The touch bar on the nose of a delivery robot gives way on two spring guides. Design the piece that joins the bar to one guide.

- The bar is a polished stainless tube, 30 mm outside with a 1.5 mm wall, level and straight here.
- The guide's rod is 16 mm thick, level and square to the bar. Its end face is tapped M8.
- From the centre of that end face, the bar's axis lies 22 mm higher and 20 mm further forward.
- The bar travels 42 mm backward. A beam's face stands 43 mm behind the rod's end.
- At full stroke the guide pushes back with 75 N, and the load comes in at the bar's height.
- The bar must come off the guides with a screwdriver or key from the front.
- It is in plain view, in rain and road salt.
- 400 a year, two for each robot.

The bar's back is 20 - 15 = 5 mm ahead of the rod's end, so a flat 5 mm plate fills the gap exactly. Nothing then stands behind the rod's end, where only 1 mm is left at full stroke.

I cut it by laser from stainless 304, which welds to the bar and can be polished with it. The plate is 42 mm high and 40 mm wide, with 3 mm corners. It reaches 30 mm above the rod's axis, 8 mm past the line where it touches the tube, so there is plate for a weld on both sides of that line. A 9 mm hole takes an M8 screw from the front. The screw's 13 mm head just passes under the tube.

The push bends the plate with 75 x 22 = 1,650 N mm. Across the hole, 31 x 5 mm of metal remains, which sees 13 MPa.

The model, in OpenSCAD:

```openscad
// Bar stay.
// It is welded behind the bar, and screwed to a guide's rod below it.
// Drawn from the centre of the rod's end face, with x up and z forward.

$fn = 96;
eps = 0.01;

STAY = [42, 40, 5];  // height, width, thickness
radius = 3;
rod_hole = 9;  // diameter

// A flat blank about its middle, from z = 0 to t.
module plate(length, width, t, radius = 3) {
    linear_extrude(t)
        offset(r = radius)
            square([length - 2 * radius, width - 2 * radius], center = true);
}

module bar_stay() {
    difference() {
        translate([STAY[0] / 2 - 12, 0, 0])
            plate(STAY[0], STAY[1], STAY[2], radius);
        translate([0, 0, -eps])
            cylinder(d = rod_hole, h = STAY[2] + 2 * eps);
    }
}

bar_stay();
```
